A warehouse robot's sprung bogie ends in a cross bar, and a swivel caster must trail behind that bar. This part joins the two. Datum: the caster's swivel axis, at its mounting face.

- Caster: a flat top plate with four 4.5 mm holes on 40 × 28 mm (40 across the robot), screwed on from below. Its wheel contact trails the swivel by 12 mm.
- Bar: aluminium, 25 mm wide and 20 mm deep. Its top is level with the caster's mounting face, and its centre line lies 83 mm ahead of the swivel.
- Load: 450 N upward at the wheel.
- Room: a fixed shelf lies 14 mm above the mounting face. The bogie swings 2.4° each way about an axis 51 mm ahead of the swivel.
- Indoor floor, occasional wet patches.
- 1,500 a year.

Bar top and caster face are level, so a flat plate does the job: laser-cut S355, without a bend, zinc plated against the wet.

It is 52 mm wide, 120 mm long and 8 mm thick. The arm bends most at the rear pair of bar screws, 88.5 mm from the trailing wheel: 450 N × 88.5 mm = 40 Nm. Less the countersunk holes, the section there sees about 105 MPa, well inside S355.

At full swing the rear edge, 72 mm behind the axis, rises 3 mm. With 8 mm of plate that leaves 3 mm under the shelf. Over the bar, at the opposite swing, about 4 mm remain. Socket heads 5 mm high would not fit, so the four M5 screws into the bar are countersunk. They stand on 32 × 13 mm, which keeps both rows on the 25 mm bar. The caster's four holes are tapped M4 right through, so no nuts stand above the plate.

The part in FreeCAD (millimetres):

```python
"""Caster arm. Carries the rear caster behind the bar; origin on the swivel."""

import FreeCAD as App
import Part
from FreeCAD import Vector

CLEAR = {3: 3.4, 4: 4.5, 5: 5.5, 6: 6.6, 8: 8.5}
CASTER_X = 77
CASTER_Y = 183
CASTER_HOLES = (40, 28)
BAR_Y = 100
BAR_HOLES = 13
ARM_T, ARM_W, ARM_HOLES, ARM_FRONT, ARM_REAR = 8, 52, 32, 84, 204
SIDES = (-1, 1)


def corners(size, x=0, y=0):
    """The four points of a rectangular hole pattern."""
    return [(x + i * size[0] / 2, y + j * size[1] / 2) for i in SIDES for j in SIDES]


def countersunk(d, x, y):
    """Through holes for ISO 10642 heads."""
    r, head_r = CLEAR[d] / 2, 1.12 * d
    z = ARM_T - (head_r - r)  # 90 degree countersink
    shank = Part.makeCylinder(r, z, Vector(x, y, 0))
    head = Part.makeCone(r, head_r, ARM_T - z, Vector(x, y, z))
    return shank.fuse(head)


ARM_SCREWS = corners((ARM_HOLES, BAR_HOLES), CASTER_X, BAR_Y)

arm = Part.makeBox(ARM_W, ARM_REAR - ARM_FRONT, ARM_T, Vector(-ARM_W / 2, ARM_FRONT - CASTER_Y, 0))
arm = arm.makeFillet(5, [e for e in arm.Edges if abs(e.CenterOfMass.z - ARM_T / 2) < 1e-6])
for x, y in corners(CASTER_HOLES):
    arm = arm.cut(Part.makeCylinder(4 / 2, ARM_T, Vector(x, y, 0)))
for x, y in ARM_SCREWS:
    arm = arm.cut(countersunk(5, x - CASTER_X, y - CASTER_Y))

result = arm.removeSplitter()
Part.show(result)
```
